- Job: hold the sheet skins and clamping strips of a robot's hull at a fixed distance from its frame, and earth them to it.
- Inner end: a 10 mm aluminium plate with an M5 thread, outer face 92 mm from the hull's centreline.
- Outer end: the back of a rolled skin, 198 mm inner radius. The pillar's axis runs 8 mm above or below the radius that is square to the plate.
- An M3 × 16 countersunk screw comes in through a 5 mm strip and the 2 mm skin.
- Skins and strips are painted, but masked where the pillars earth them.
- Between plate and skin lies rigid PVC foam of 150 kg/m³ with an 8.5 mm hole; it must not be squeezed by the screw.
- The pillar has to be tightened by hand tools before the foam goes on.
- Oil immersion, 240 a year.

A round bar of 8 mm just passes the foam's hole and needs no turning on its outside. In 6061-T6 it conducts and matches the frame, so it earths the skin without a steel post in an aluminium thread. For that the pillar stays bare, and so do the spots where its shoulder, its outer end and the screw's head bear: paint or anodising there would break the earth.

The length decides whether the foam is squeezed. The skin is curved, and the bar's edge lies up to 12 mm off the square radius, where the skin's back is at √(198² − 12²) = 197.6 mm. The pillar therefore ends at 197.65 mm, 105.65 mm above its shoulder, and the skin bears on metal.

The inner end is an M5 stud, 8 mm long, with a relief neck so that the shoulder seats flat. The outer end has an M3 thread 12 mm deep; the screw uses under 9. A 3 mm cross hole, 80 mm up, takes a tommy bar and stays clear of that thread. Everything is done in a lathe but the cross hole.

The part in OpenSCAD (millimetres):

```openscad
// Strip pillar. Holds skins and strips to a cheek, and earths them there

$fn = 96;

PITCH = 0.5;  // M3
LEAD_IN = 0.5;
INSERT_D = 8;
INSERT_X = 197.65;
PILLAR_STUD = 8;
PILLAR_RELIEF = [3.8, 1.6];
PILLAR_TAP_L = 12;
PILLAR_BAR = [3, 80];  // the hole for a tommy bar: diameter and place
FRAME_T = 10;
CHEEK_IN = 82;
CHEEK_OUT = CHEEK_IN + FRAME_T;
PILLAR_L = INSERT_X - CHEEK_OUT;
eps = 0.01;

// A hole down from z = 0.
module drilled(d, depth) {
    translate([0, 0, -depth])
        cylinder(d = d, h = depth + eps);
}

// Blind threads, with the tap drill's run-out under them.
module tapped(d, depth) {
    drilled(d, depth);
    drilled(d - PITCH, depth + 2.5 * PITCH);
}

// Its shoulder seats on z = 0, with the M5 thread below.
module pillar_profile() {
    r = INSERT_D / 2;
    neck = PILLAR_RELIEF[0];
    relief = PILLAR_RELIEF[1];
    polygon([
        [0, -PILLAR_STUD],
        [2, -PILLAR_STUD],
        [2.5, LEAD_IN - PILLAR_STUD],
        [2.5, -relief],
        [neck / 2, -relief],
        [neck / 2, 0],
        [r, 0],
        [r, PILLAR_L],
        [0, PILLAR_L]
    ]);
}

module pillar() {
    difference() {
        rotate_extrude() pillar_profile();
        translate([0, 0, PILLAR_L])
            tapped(3, PILLAR_TAP_L);
        translate([0, 0, PILLAR_BAR[1]])
            rotate([0, 90, 0])
                cylinder(d = PILLAR_BAR[0], h = INSERT_D + 2 * eps, center = true);
    }
}

pillar();
```
